Needed: the cylinder in which a car damper's piston runs, 20,000 a year. It stands inside a wider tube that serves as oil reservoir.

- Below, it sits on a valve body, and above, a rod guide sits on it. Their shoulders are 415 mm apart; the lower one, 38 mm across, is the datum.
- Both bodies enter it with tight spigots of 35.1 mm diameter, 5 mm long below and 8 mm above.
- The piston's PTFE band is 34.9 mm across, with a sealing lip that is 35.3 mm when free. It slides over 110 mm of stroke.
- The reservoir tube's bore is 46 mm. Leave at least 3 mm of oil gap all round.
- Inside pressure peaks at 11 MPa. The shoulders clamp the cylinder with 10 kN.
- Mineral oil, -30 to 80 °C.

The band and spigots settle the bore at 35 mm: 0.1 mm of running play for the band, 0.15 mm of squeeze on each side of the lip, and a 0.1 mm press fit at both ends.

With a 1.5 mm wall the outside is 38 mm, so both ends bear over the wall's full width and 4 mm of reservoir gap remains. At 11 MPa the hoop stress is 11 × 17.5 / 1.5 = 128 MPa, and the bore grows by only about 0.02 mm. The clamping force adds 10,000 / 172 mm² = 58 MPa along the tube. S355 carries both easily.

The press fits strain the ends more. They stretch the wall by up to 0.1 / 35 = 0.29%, and S355 yields at 355 / 210,000 = 0.17%. So the wall yields slightly round both spigots and then grips them at its yield stress. That does no harm: the clamping force holds the joints together, and the piston never comes near the ends.

I start from precision tube drawn over a mandrel, saw it square to 415 mm, and hone the bore from both ends, with 0.1 mm of stock in the wall. The honing gives the PTFE lip a fine surface to run on. Nothing is welded to this tube, so the bore stays true.

The model, in FreeCAD:

```python
"""Pressure tube."""

import FreeCAD as App
import Part
from FreeCAD import Vector

clevis_t = 6
web_z = 66
tube_z = web_z + clevis_t
tube_wall = 2
tube_top = 520
base_t = 2
bore, cylinder_wall = 35, 1.5
cylinder_d = bore + 2 * cylinder_wall
guide_h = 22
guide_spigot = 8
seal_h = 4
seal_z = tube_top - tube_wall - seal_h
guide_z = seal_z - guide_h
valve_flange = 3
foot_h = 8
valve_z = tube_z + base_t
cylinder_z = valve_z + foot_h + valve_flange
cylinder_length = guide_z + guide_spigot - cylinder_z
inside = bore
outside = cylinder_d
height = cylinder_length

result = Part.makeCylinder(outside / 2, height).cut(
    Part.makeCylinder(inside / 2, height)
)
Part.show(result)
```
